- Window in the tinted acrylic lid of a gel tank, through which users follow a dye front.
- It drops from above into a rebate 1.5 mm deep and stays there for good. Buffer vapour must not get past.
- Rebate outline, from the lid's centre: 107.6 mm across. Its two ends are concave arcs of 66.7 mm radius, centred 124.5 mm out on the long axis. The four corners are rounded to 13.3 mm.
- The opening below is the same outline drawn in by 4.8 mm.
- It carries no load beyond a hand resting on the lid.
- Damp below; washed with the lid in mild detergent at 60 °C.
- 5,000 a year.

The window must be clear and must bond to an acrylic lid, so it is clear acrylic too: one cement suits both, and they expand alike in the wash.

The outline follows the rebate with 0.3 mm of play all round. That leaves a lap 4.5 mm wide for the cement, a continuous band against vapour. The pane is therefore 107 mm across and 115 mm long at its waist.

It is 2 mm thick and stands 0.5 mm above the lid's face.

The curved outline comes straight from an injection mould. The edges have 1° of draft and narrow downwards, which also helps the pane into its rebate. A wide gate on the rear edge keeps its mark out of the view.

CAD program (build123d, mm):

```python
"""Pane."""

from build123d import *

DRAFT = 1
PANE_WAIST, PANE_W, PANE_SWEEP, PANE_R, PANE_T = 115, 107, 67, 13, 2


def downward(z):
    """A sketch plane at z from which extrusions run down."""
    return Plane((0, 0, z), x_dir=(1, 0, 0), z_dir=(0, 0, -1))


def pane_outline(inset):
    with BuildSketch() as outline:
        Rectangle(PANE_WAIST + PANE_SWEEP, PANE_W - 2 * inset)
        with GridLocations(PANE_WAIST + 2 * PANE_SWEEP, 0, 2, 1):
            Circle(PANE_SWEEP + inset, mode=Mode.SUBTRACT)
        fillet([v for v in outline.vertices() if abs(v.Y) > 1], PANE_R - inset)
    return outline.sketch


with BuildPart() as pane:
    with BuildSketch(downward(PANE_T)):
        add(pane_outline(0))
    extrude(amount=PANE_T, taper=DRAFT)

result = pane.part
```
